This is the upright that carries a seated robot's hips, shoulders and neck, hidden in its body.

- Datum: centre of its lower end, z up, x to the back.
- Lower end: welded to a foot plate. Upper end, at z = 505 mm: welded to a neck plate.
- Four 40 mm square arms are welded to its sides, a pair at each level: hips at x = −13, z = 78; shoulders at x = 12, z = 476.
- A servo hangs 21 mm down into it from the neck plate. Its body is 40.4 × 20 mm and reaches from x = −18.3 to 22.1.
- Nine leads of 3.5 mm come up from the foot. All but the servo's leave toward the back, below the servo, through a snap bush for a 20 mm hole.
- Room: an oval waist, 166 × 200 mm, centred at x = −24. Just there, at z = 167, the top of the hips' cover closes round the upright with an 81 × 42 mm cut-out, centred on it, which keeps the cover from turning.
- Load: 75 N m forward at the foot.
- Ten a year.

Cables and a servo have to go inside, and four arms must be welded outside, so a closed rectangular tube does most of the work as bought. I take S235, 80 × 40 × 4 mm, sawn to 505 mm.

The 80 mm depth comes from the arms. Together they reach from x = −33 to 32, and the tube's flat side, between its 6 mm corners, runs from −34 to 34. Every arm therefore ends on a flat. Of a 3 mm fillet, the outer 2 mm in front of the hip arms and the outer 1 mm behind the shoulder arms run onto a corner, which falls away by less than 0.4 mm there. Cold-formed tube has rounder corners, about 8 mm: the hip arms then overhang the flat by 1 mm, over a gap of less than 0.1 mm that the weld fills. Inside, 72 × 32 mm clears the servo and the bundle of leads.

Strength isn't what sets the size. The section modulus is about 16,700 mm³, so 75 N m gives 75,000 / 16,700 = 4.5 MPa.

The only machining is a 20 mm hole in the back wall, 50 mm below the top. Its upper edge lies 19 mm under the servo, which leaves the leads room to turn out.

The part in FreeCAD (millimetres):

```python
"""Spine."""

import FreeCAD as App
import Part
from FreeCAD import Vector

FRONT = Vector(-1, 0, 0)
PEDESTAL_TOP = 575
FLOOR_T = 6
DECK_T = 6
TOP_T = 3
TAPE_T = 1
DECK_Z = PEDESTAL_TOP - TOP_T - TAPE_T
TUBE, TUBE_WALL, TUBE_R = 40, 4, 6  # frame tube
GROMMETS = {"Floor grommet": (12, 9, FLOOR_T), "Deck grommet": (25, 22, DECK_T), "Spine grommet": (20, 17, TUBE_WALL)}  # hole, bore and wall
SPINE_DEPTH = 80
SPINE_TOP = 1084
SPINE_FOOT_T = 8
SPINE_L = SPINE_TOP - DECK_Z - SPINE_FOOT_T


def drill(shape, diameter, spots, along, depth):
    return shape.cut([Part.makeCylinder(diameter / 2, depth, spot, along) for spot in spots])


def rounded_bar(depth, width, radius, length):
    bar = Part.makeBox(depth, width, length, Vector(-depth / 2, -width / 2, 0))
    corners = [e for e in bar.Edges if e.BoundBox.ZLength > length / 2]
    return bar.makeFillet(radius, corners)


def box_tube(depth, length):
    outside = rounded_bar(depth, TUBE, TUBE_R, length)
    inside = rounded_bar(depth - 2 * TUBE_WALL, TUBE - 2 * TUBE_WALL, TUBE_R - TUBE_WALL, length)
    return outside.cut(inside)


SPINE_PORT = 50  # cable outlet below the top

spine = box_tube(SPINE_DEPTH, SPINE_L)
spine = drill(spine, GROMMETS["Spine grommet"][0], [Vector(SPINE_DEPTH / 2, 0, SPINE_L - SPINE_PORT)], FRONT, TUBE_WALL)

result = spine
Part.show(result)
```
